- Firewood shelf near the ground in a smoker's cart: 30 kg of splits, possibly all in the middle.
- It rests on two level steel cross supports, each 494 mm long and centred on the cart. They have 9 mm holes 463 mm either side of the cart's middle lengthwise and 225 mm either side of its centre line.
- The cart's legs leave 960 mm clear lengthwise, and the cart is 594 mm wide over the legs.
- The shelf goes in while the cart is being bolted together and must come out again for repair.
- Rain, bark and dropped logs.
- 300 a year.

Splits in the middle of a 926 mm span are what this shelf has to survive. A flat 3 mm sheet would sag about 19 mm under 300 N. Folding both long edges down to a total height of 52 mm makes it a shallow channel: along the span the sag drops to about 0.1 mm and the stress is 300 x 926 / 4 / 4,900 mm³ = 14 MPa. Between the folds the sheet still dips a few millimetres.

So it is 3 mm S235, laser-cut flat with its four 9 mm holes, then given two bends of 3 mm inside radius. The edges turn down, not up, so rain isn't held by a rim and the wood can be swept off. In exchange, nothing stops a round log from rolling off.

It is 956 mm long, leaving 2 mm to the legs at each end, and 546 mm wide, so the folded edges pass outside the ends of the supports. It is painted before being bolted in with M8.

CAD program (OpenSCAD, mm):

```openscad
// Lower shelf.

$fn = 96;

SHEET = 3;
BEND_R = 3;  // inside radius on the brake
HOLE_M8 = 9;
CART_L = 1100;
LEG_W = 70;
BETWEEN_L = CART_L - 2 * LEG_W - 4;
TRAY_W = 546;
TRAY_H = 52;
TRAY_BOLT = [463, 225];

eps = 0.01;

// Rectangle centred on the y axis, from bottom to top, with rounded upper corners
module section(width, bottom, top, r) {
    hull() {
        translate([-width / 2, bottom])
            square([width, top - r - bottom]);
        for (side = [-1, 1])
            translate([side * (width / 2 - r), top - r])
                circle(r = r);
    }
}

module inside() {
    section(TRAY_W - 2 * SHEET, SHEET - TRAY_H - eps, 0, BEND_R);
}

module tray() {
    difference() {
        rotate([90, 0, 90])
            linear_extrude(height = BETWEEN_L, center = true)
                difference() {
                    section(TRAY_W, SHEET - TRAY_H, SHEET, BEND_R + SHEET);
                    inside();
                }

        for (x = [-1, 1], y = [-1, 1])
            translate([x * TRAY_BOLT[0], y * TRAY_BOLT[1], -eps])
                cylinder(d = HOLE_M8, h = SHEET + 2 * eps);
    }
}

tray();
```
